A carbon rotor arm is bonded into a nylon body on a drone, and a cross pin secures it should the bond let go.

The arm is a tube of 30 mm outside diameter with a 1.5 mm wall. Body and tube share a 6.1 mm cross bore, 8 mm above the tube's axis. The body is 36 mm wide with flat sides, and the bore runs at 5° to square with them; its point nearest the tube's axis lies 0.7 mm off the body's centre. A wing's end comes within 0.5 mm of one side, so nothing may stand out.

- Load: 3 N m of twist, from 10 N of handling on a propeller tip.
- Power leads run through the tube below the pin and must not be cut.
- Fitted once, from the side.
- Outdoors, in contact with carbon.
- 240 a year.

Twist pushes one side of the tube up and the other down. The pin crosses the wall about 12 mm each side of the axis, so 3 N m makes a couple of about 127 N. On a 6 mm pin that is 4.5 MPa in shear, far below what aluminium takes. Steel would only add mass.

The pin is parted from 6 mm bright 6061 bar, whose surface already has the right size, so the lathe only chamfers and cuts it. The 0.1 mm of play in the bore takes adhesive, which keeps the pin in place. Anodising separates the aluminium from the carbon, which would otherwise corrode it.

It is 33 mm long. The slanted bore moves the pin slightly to one side, and at this length both ends still lie below the body's faces. Each end has a 0.5 mm chamfer, which finds the tube's hole during fitting and leaves no sharp edge near the leads.

The model, in CadQuery:

```python
"""Arm pin."""

import cadquery as cq

ARM_PIN_D = 6

ARM_PIN_L = 33

result = (
    cq.Workplane("XY")
    .circle(ARM_PIN_D / 2)
    .extrude(ARM_PIN_L / 2, both=True)
    .faces("|Z")
    .edges()
    .chamfer(0.5)
)
```
